- One road wheel of a tracked rover hangs on each arm. There are twelve places on two mirrored sides; 240 arms a year.
- Datum: pivot axis and the arm's inboard face, in mm.
- Pivot: two flanged bushes, 23 outside, 30 flange, each 15 deep, outer flange seats 40 apart, starting at the datum face.
- Wheel axle: 90 from the pivot, 18.06 diameter, with a 24 x 3.5 head inboard. The wheel's spacer bears on a face at 20.
- Shock absorber: an M10 screw through an eye sleeve that also bears at 20. Eight places have a soft one, 42 from the pivot; four have a stiff one at 60.
- Worst load: 1.8 kN upward at the wheel's middle, 96 outboard.
- Room: 7 inboard, 54 outboard.
- Mud, stones, -20 to 60 °C.

The wheel stands 86 mm outboard of the web's middle, so the sideways moment governs; it bends and twists the web. It is 1,815 x 86 = 156 N m. If all of it bent the web at the outer screw hole, where 23.3 x 20 mm remains, the stress would be 156,000 / 1,555 = 100 MPa. 7075-T6 has several times that in hand and keeps twelve arms light.

I mill it from bar: a plain 20 mm web whose outline runs tangent from an 18 mm radius at the pivot to 16 mm at the axle. Only the pivot boss rises to 40 mm, to spread the bushes. Tumbling takes off the burrs and anodising protects the surface.

Every arm gets both shock holes. The web is symmetrical about its centre line, so one part fits all twelve places and both sides.

The axle is pressed in from inboard. Its head sinks into a 25 mm recess, 4 mm deep, and cannot touch the side plate.

The model, in FreeCAD:

```python
"""Swing arm."""

import math
import FreeCAD as App
import Part
from FreeCAD import Vector

seat_d = 18  # of the axle in its arm
head_d = 24
outside = 23  # of the flanged bushes
boss_r = 18
ARM_WEB = 20
ARM_BOSS = 40
ARM_LENGTH, ARM_TIP_R = 90, 16
AXLE_SINK = 4
ARM_EYES = [42, 60]  # from the arm's pivot


def arm_outline():
    """The taut loop round the boss and the tip."""
    lean = math.acos((boss_r - ARM_TIP_R) / ARM_LENGTH)
    c, s = math.cos(lean), math.sin(lean)
    boss_top, boss_bottom = Vector(boss_r * c, boss_r * s, 0), Vector(boss_r * c, -boss_r * s, 0)
    tip_top = Vector(ARM_LENGTH + ARM_TIP_R * c, ARM_TIP_R * s, 0)
    tip_bottom = Vector(ARM_LENGTH + ARM_TIP_R * c, -ARM_TIP_R * s, 0)
    return Part.Face(Part.Wire([
        Part.Arc(boss_top, Vector(-boss_r, 0, 0), boss_bottom).toShape(),
        Part.LineSegment(boss_bottom, tip_bottom).toShape(),
        Part.Arc(tip_bottom, Vector(ARM_LENGTH + ARM_TIP_R, 0, 0), tip_top).toShape(),
        Part.LineSegment(tip_top, boss_top).toShape(),
    ]))


def hole(x, diameter, depth):
    return Part.makeCylinder(diameter / 2, depth + 1, Vector(x, 0, -1))


part = arm_outline().extrude(Vector(0, 0, ARM_WEB))
part = part.fuse(Part.makeCylinder(boss_r, ARM_BOSS)).removeSplitter()
part = part.cut(hole(0, outside, ARM_BOSS + 1))
for eye in ARM_EYES:
    part = part.cut(hole(eye, 10, 2 * ARM_WEB))
part = part.cut(hole(ARM_LENGTH, seat_d, 2 * ARM_WEB))
part = part.cut(hole(ARM_LENGTH, head_d + 1, AXLE_SINK)).removeSplitter()

circles = [e for e in part.Edges if isinstance(e.Curve, Part.Circle)]
mouths = [e for e in circles if abs(e.Curve.Radius - outside / 2) < 0.01
          or abs(e.Curve.Radius - seat_d / 2) < 0.01 and e.Curve.Center.z < ARM_WEB - 1]
result = part.makeChamfer(0.4, mouths)
Part.show(result)
```
